An optical module carries its type and serial number on its underside, where it slides into a tight metal cage each time it is plugged. The marking has a recess of 32.4 x 17.1 mm there, 0.15 mm deep with corners of radius 0.8 mm, in a nickel-plated casting that runs from -40 to 85 °C, and it must neither catch on the cage nor lift at its edges; 200,000 are needed a year.

Each module has its own number, so a printed self-adhesive film is the simple answer. Polyester bears the temperature and the rubbing.

At 0.1 mm thick the film stays 0.05 below the surface, so the cage passes over it. It measures 31.8 x 16.5 mm, which leaves 0.3 mm all round for placing it without an edge climbing the recess wall. The corners have a radius of 0.8 mm like the recess, since square ones would come within 0.1 mm of its corners and peel first. A steel-rule die cuts the outline from sheet.

The part in FreeCAD (millimetres):

```python
"""Label."""

import FreeCAD as App
import Part
from FreeCAD import Vector

LABEL, SHEET_R = (31.8, 16.5, 0.1), 0.8

sheet = Part.makeBox(*LABEL, Vector(-LABEL[0] / 2, -LABEL[1] / 2, 0))
upright = [
    e for e in sheet.Edges
    if abs(e.Vertexes[0].Z - e.Vertexes[1].Z) > LABEL[2] / 2
]
result = sheet.makeFillet(SHEET_R, upright)

Part.show(result)
```
